- Keeps a toothed belt from running off the outer end of a small motor pulley in a robot's forearm.
- Pulley: 20.7 across its teeth, bore 8, which a chamfer opens to 9 at the outer face. A keyway 2 wide runs through it, and reaches 5.1 from the axis. The motor shaft ends 3.5 below the pulley's outer face and has an M3 thread in its end.
- The screw in that thread must also hold the pulley on the shaft, through this part.
- The belt is 6 wide; its back runs on a circle of 22.9.
- A cover lies 7 beyond the pulley's face, and the screw's head needs room too.
- The belt is slipped on and off in service, so edges must not cut it.
- Up to 5,300 rpm; 900 a year.

The flange has to stand above the belt's back, or the belt climbs over it. At 26 across it does so by 1.5 all round.

A flat disc does both jobs. Its 3.2 hole takes the M3 screw, whose pull presses the disc onto the pulley's face and the pulley onto its shaft. The disc bridges the bore's 9 mm mouth under a head 5.7 across. With 1.65 mm unsupported all round, and 2.25 at the narrow keyway, DC01 of 1.5 is stiff enough. Disc and button head together stand about 3.2 proud, well inside the 7 mm.

Laser cutting makes it from sheet in seconds. Tumbling then rounds the edges, which matters because the belt rubs on them. Zinc plating keeps rust off the belt.

The model, in FreeCAD:

```python
"""Twist motor flange."""

import FreeCAD as App
import Part
from FreeCAD import Vector

FLANGE_T = 1.5
FLANGE_D = 26
screws = ((0, 0),)

r = FLANGE_D / 2
blank = Part.makeCylinder(r, FLANGE_T)
for x, y in screws:
    blank = blank.cut(Part.makeCylinder(3.2 / 2, FLANGE_T + 2, Vector(x, y, -1)))

result = blank
Part.show(result)
```
